Front housing for the portrait screen of a serving robot, continued upward as the neck below its head. Datum: centre of the cover glass's front; x right, y up, mm.
- Cover glass: 278 x 486 x 3, rounded like a full-cornered oval, flush with the front.
- Panel: 254 x 430 x 11, visible area 230 x 409, held from behind by two bars with screws at (±137, ±125).
- Neck cover: a separate part above y 290, meets this part 48 behind the glass.
- Back cover: meets this part 34 behind the glass, and slopes back to the neck cover at its top; its screws come at (±137, ±65) and (±137, ±180).
- Neck: 184 wide, ending against the head.
- Camera with lenses at x -46, 0 and 46, y 276, behind dark panes; a depth sensor, 44 x 14, at (7, 320) looks forward and down through two slits in an insert, 66 x 15, at (0, 320).
- Indoors, 10 to 40 °C, wiped daily; no dust on the panel. 3,000 a year.

Screen frame and neck show as one surface, so I mould them as one ABS shell with 3 mm walls. It is 323 mm wide, and its front edge rounds back to the seam, which also gives the mould its draft.

The glass lies on 1 mm foam tape in a recess 4 mm deep. More than 1 mm is free all round. Over 30 degrees ABS grows about 0.6 mm more than glass on each half of the length, and both the gap and the tape allow for it.

Behind the recess a window of 234 x 413 mm leaves 2 mm along each side of the visible picture. Its corners are rounded to only 3 mm, which clears those of the picture by 1.6 mm; at 12 mm they would cover them by 2.1 mm. The rim between window and panel is the seat for a dust gasket. Twelve bosses inside, 7 mm across with 2.8 mm pilot holes, take thread-forming screws: four for the panel's bars, eight for the back cover.

In the neck, shallow recesses hold the panes, with 11 mm holes for the lenses. The depth sensor gets a flat pad inside and an opening. An opening that bared the slits' whole width would start at x = -19.5 and the sensor only at -15, so 4.5 mm beside it would stand open to dust and wet cloths. The opening is therefore centred on the sensor and runs from x = -13 to 27, which gives the sensor a 2 mm seat at each end and stays clear of its lenses.

CAD program (build123d, mm):

```python
"""Screen surround."""

import math
from itertools import accumulate
from build123d import *

WALL = 3
SEAM = 0.3
SUB = Mode.SUBTRACT
LEAN = 3
COLUMN = Plane((0, -218, 613.5), (1, 0, 0), (0, -math.cos(math.radians(LEAN)), math.sin(math.radians(LEAN))))
GLASS = dict(half=140, front=110, rear=110, n=3.2, straight=134)
TAPE_T = 1
DISPLAY_WINDOW = (234, 413)
GASKET_GAP = 1
GLASS_T = 3
BORDER = 21.5
PARTING = 34
NECK_PARTING = 48
SHOULDER = [(146, 214, 129, 207), (134, 231, 117, 224), (122, 243, 101, 235), (111, 254, 86, 243), (102, 266, 73, 253), (96, 280, 66, 268),
            (93, 294, 64, 284), (92, 307, 63, 299), (92, 320, 63, 313), (92, 336, 63, 330), (92, 360, 63, 355), (92, 400, 63, 398), (92, 450, 63, 450)]
NECK_FRONT = [(246, 0), (254, 3.2), (292, 20.8), (301, 22.8), (311, 21), (336, 10), (360, 6), (460, 6)]  # (y, depth behind the glass)
BOW_TIE_AT, BOW_TIE_TILT, CHIN_AT, CHIN_TILT = (0, 276, -13.4), -25, (0, 320, -17), 24
PANE_SEAT = 1.2
CHIN_EYE_X = 7  # brings each lens of the chin sensor behind a slit
HEAD_LEAN = 30
HEAD = Plane((0, -178.5, 1039), (1, 0, 0), (0, -math.cos(math.radians(HEAD_LEAN)), math.sin(math.radians(HEAD_LEAN))))
HEAD_DEPTH = 42
COVER_SCREWS = [(x, y) for x in (-137, 137) for y in (-180, -65, 65, 180)]
DISPLAY = (254, 430, 11)
DISPLAY_BARS = (-125, 125)
DISPLAY_BOSS_X = 137


def sin(degrees):
    return math.sin(math.radians(degrees))


def cos(degrees):
    return math.cos(math.radians(degrees))


def ease(value, start, end):
    """0 before start, 1 past end, and a smooth step between."""
    t = min(max((value - start) / (end - start), 0), 1)
    return t * t * (3 - 2 * t)


def row_at(table, at):
    """The row of a table at this value of its first column."""
    low, high = next(((a, b) for a, b in zip(table, table[1:]) if at <= b[0]), table[-2:])
    t = max((at - low[0]) / (high[0] - low[0]), 0)
    return [a + (b - a) * t for a, b in zip(low[1:], high[1:])]


def oval(half, front, rear, n, inset=0.0, straight=0, steps=10):
    """The right half of a full-cornered oval as points from -y to +y. n: 2 is an ellipse, 5 nearly square."""
    points = []
    for k in range(-steps, steps + 1):
        length, power = (front, rear)[k > 0], n[k > 0] if isinstance(n, tuple) else n
        c, s = abs(cos(90 * k / steps)), abs(sin(90 * k / steps))
        r = (c ** power + s ** power) ** (-1 / power)
        normal = Vector((c * r) ** (power - 1) / half, (s * r) ** (power - 1) / length).normalized()
        x, y = half * c * r - inset * normal.X, length * s * r - inset * normal.Y + straight
        if k == 0 and straight:
            points += [(x, straight * t / 2) for t in range(-2, 3)]
        else:
            points.append((round(x, 9), math.copysign(y, k)))
    return points


def lifted(points, z, y=0):
    return [Vector(p[0], p[1] + y, z) for p in points]


def knots(points):
    return [0, *accumulate((b - a).length for a, b in zip(points, points[1:]))]


def half_ring(points, spacing):
    """A spline through the points, which leaves the middle plane squarely."""
    ways = [(points[i + 1] - points[i]) / (spacing[i + 1] - spacing[i]) for i in (0, -2)]
    ways = [Vector(ways[0].length, 0, 0), Vector(-ways[1].length, 0, 0) if points[-1].X < 1e-6 else ways[1]]
    return Edge.make_spline(points, ways, parameters=spacing, scale=False)


def ring(points, spacing=None):
    """A closed wire from its right half."""
    right = half_ring(points, spacing or knots(points))
    return Wire([right, right.mirror(Plane.YZ)])


def hull(*bands):
    """A symmetric solid skinned through bands of half rings: smooth within a band, creased between bands.
    Half rings that stop short of the middle plane are bridged straight across."""
    spacing = knots(bands[0][0])
    right = [Shell.make_loft([Wire([half_ring(points, spacing)]) for points in band], ruled=len(band) == 2).face() for band in bands]
    if bands[0][0][0].X > 1e-6:
        edges = [(edge, edge @ 0.5) for face in right for edge in face.edges()]
        free = [edge for edge, middle in edges if sum((middle - other).length < 0.01 for _, other in edges) == 1]
        ends = [Face.make_surface_from_curves(edge, edge.mirror(Plane.YZ)) for edge in free]
    else:
        ends = [Face(ring(points, spacing)) for points in (bands[0][0], bands[-1][-1])]
    return Solid(Shell([*right, *(face.mirror(Plane.YZ) for face in right), *ends])).fix()


def straight_hull(rings):
    return hull(*zip(rings, rings[1:]))


def skin(inset, *bands):
    """The hull through these bands: smooth where it shows, and from ring to ring on the hidden side of a wall."""
    return hull(*(pair for band in bands for pair in zip(band, band[1:]))) if inset else hull(*bands)


def round_over(steps=6, last=86):
    """Shares (across, along) of a rounded edge, from the flat face to the drafted side."""
    return [(sin(last * k / steps) / sin(last), (1 - cos(last * k / steps)) / (1 - cos(last))) for k in range(steps + 1)]


def across(*corners, radius=0, reach=400):
    """A block that runs through the robot from side to side; its section has corners (y, z) or (y, z, radius)."""
    with BuildPart() as block:
        with BuildSketch(Plane.YZ) as section:
            Polygon(*[c[:2] for c in corners], align=None)
            for c in corners:
                if r := c[2] if len(c) > 2 else radius:
                    fillet(section.vertices().sort_by_distance(c[:2])[0], r)
        extrude(amount=reach, both=True)
    return block.part


def side_of(plane, size=2000):
    """All that lies in front of a plane."""
    return Solid.make_box(size, size, size, Plane(plane.from_local_coords((-size / 2, -size / 2, 0)), plane.x_dir, plane.z_dir))


def behind(y):
    return side_of(Plane((0, y, 0), (1, 0, 0), (0, 1, 0)))


def local(plane, shape):
    return plane.location.inverse() * shape


def peg(at, way, d, length, draft=0.0):
    """A pin from a point along a direction; with draft it grows that way."""
    plane = Plane(at, z_dir=way)
    if draft:
        return Solid.make_cone(d / 2, d / 2 + length * math.tan(math.radians(draft)), length, plane)
    return Solid.make_cylinder(d / 2, length, plane)


UP = Vector(0, 0, 1)
DOWN = Vector(0, 0, -1)
BOSS_D = 7
PILOT_D = 2.8


def pilots(tops, way, depth=9):
    """Holes for 3.5 mm thread-forming screws."""
    return [peg(top, way, PILOT_D, depth, -0.5) for top in tops]


def bosses(tops, way, length):
    return [peg(top, way, BOSS_D, length, 0.7) for top in tops]


BOW_TIE = Plane(BOW_TIE_AT, (1, 0, 0), (0, -sin(BOW_TIE_TILT), cos(BOW_TIE_TILT)))
CHIN = Plane(CHIN_AT, (1, 0, 0), (0, -sin(CHIN_TILT), cos(CHIN_TILT)))


def aperture(plane, way, size=(33, 9), depth=9):
    """A sensor's opening in a slanted wall, drawn along the pull of the mould."""
    with BuildSketch(plane) as outline:
        SlotOverall(*size)
    return Solid.extrude(outline.sketch.face().moved(Location(way * -depth)), way * 2 * depth)


def behind_parting(gap=0.0):
    """All that lies behind the seam between the screen surround and the covers at its back."""
    return across((-500, -PARTING - gap), (225, -PARTING - gap, 150), (300, -NECK_PARTING - gap, 150), (700, -NECK_PARTING - gap), (700, -400), (-500, -400))


def parting_depth(y):
    return PARTING + (NECK_PARTING - PARTING) * ease(y, 205, 320)


def housing_stations(inset):
    """Up the right side of the screen housing and neck: the outline's point, its inward normal, and where the flat front ends."""
    lower = [(*o, *i) for o, i in zip(oval(**GLASS, inset=-BORDER), oval(**GLASS, inset=-2.5)) if o[0] > 5 and o[1] < 197]
    rows, stations = lower + SHOULDER, []
    for k, row in enumerate(rows):
        before, point, after = (Vector(r[:2]) for r in (rows[max(k - 1, 0)], row, rows[min(k + 1, len(rows) - 1)]))
        along = sum((d.normalized() for d in (point - before, after - point) if d.length), Vector())
        inward = UP.cross(along).normalized() if k else Vector(0, 1, 0)
        stations.append((point + inward * inset, inward, Vector(row[2:])))
    return stations


def surround_body(inset=0.0):
    rings = []
    for u, v in round_over(7):
        points = []
        for outer, _, inner in housing_stations(inset):
            slope = (row_at(NECK_FRONT, inner.Y + 4)[0] - row_at(NECK_FRONT, inner.Y - 4)[0]) / 8
            p = inner + (outer - inner) * u
            front = row_at(NECK_FRONT, inner.Y + (p.Y - inner.Y) * ease(inner.Y, 240, 270))[0] + inset * math.hypot(1, slope)
            points.append(p + DOWN * (front + (parting_depth(outer.Y) + 3 + inset / 3 - front) * v))
        points[-1] -= Vector(0, inset, 0)
        rings.append(points)
    return skin(inset, rings)


def in_head(plane):
    """All that lies in front of the head's back, in the coordinates of this plane."""
    return local(plane, side_of(HEAD.offset(-HEAD_DEPTH - SEAM)))


def head_room():
    return in_head(COLUMN) & behind(326)


def pane_seat(outline, thickness, grow=0.0):
    """The recess for a cover glass on its tape, or with grow the wall round it."""
    return straight_hull([lifted(oval(**outline, inset=-0.25 - grow), -thickness - TAPE_T - grow), lifted(oval(**outline, inset=-0.45 - grow), 2)])


def bow_wing(grow=0.0):
    with BuildSketch() as wing:
        with BuildLine():
            Line((14, 5), (14, -5))
            RadiusArc((14, -5), (66, -12.5), -85)
            Line((66, -12.5), (66, 12.5))
            RadiusArc((66, 12.5), (14, 5), -85)
        make_face()
        fillet(wing.vertices().group_by(Axis.X)[-1], 7.5)
        fillet(wing.vertices().group_by(Axis.X)[0], 5)
        if grow:
            offset(amount=grow)
    return wing.sketch


def bow_knot(grow=0.0):
    with BuildSketch() as knot:
        RectangleRounded(17 + 2 * grow, 17 + 2 * grow, 5 + grow)
    return knot.sketch


def chin_outline(grow=0.0):
    with BuildSketch() as chin:
        RectangleRounded(66 + 2 * grow, 15 + 2 * grow, 5 + grow)
    return chin.sketch


def neck_recesses():
    seats = [(BOW_TIE, bow_wing, 0), (BOW_TIE, bow_wing, 180), (BOW_TIE, bow_knot, 0), (CHIN, chin_outline, 0)]
    return [Solid.make_loft([plane.offset(h).location * Rot(0, 0, turn) * shape(grow).face().outer_wire() for h, grow in ((-PANE_SEAT, 0.1), (1.8, 1.8))], ruled=True) for plane, shape, turn in seats]


COVER_SEATS = [(x, y, -PARTING) for x, y in COVER_SCREWS]
DISPLAY_BACK = -GLASS_T - TAPE_T - WALL - GASKET_GAP - DISPLAY[2]
DISPLAY_BOSSES = [(s * DISPLAY_BOSS_X, y, DISPLAY_BACK) for s in (-1, 1) for y in DISPLAY_BARS]
CHIN_PAD = -4

with BuildPart() as surround:
    add(surround_body())
    add([behind_parting(), head_room(), pane_seat(GLASS, GLASS_T)], mode=SUB)
    with BuildPart(mode=SUB):
        add(surround_body(WALL))
        add(pane_seat(GLASS, GLASS_T, WALL), mode=SUB)
        add(bosses(COVER_SEATS, UP, 30) + bosses(DISPLAY_BOSSES, UP, 13), mode=SUB)
        with BuildSketch(CHIN.offset(CHIN_PAD)):  # flat pad for the chin sensor
            with Locations((CHIN_EYE_X, 0)):
                Rectangle(48, 14)
        extrude(amount=3, taper=-30, mode=SUB)
    with BuildSketch():
        RectangleRounded(*DISPLAY_WINDOW, 3)  # clears the picture's corners
    extrude(amount=-10, mode=SUB)
    add(pilots(COVER_SEATS, UP, PARTING - 7.2) + pilots(DISPLAY_BOSSES, UP, 11.8) + neck_recesses(), mode=SUB)
    add([peg((x, BOW_TIE_AT[1], -24), UP, 11, 18) for x in (-46, 0, 46)] + [aperture(CHIN.shift_origin(CHIN.from_local_coords((CHIN_EYE_X, 0))), UP, (40, 8), 7)], mode=SUB)  # the chin sensor, 44 wide, closes its opening

result = surround.part
```
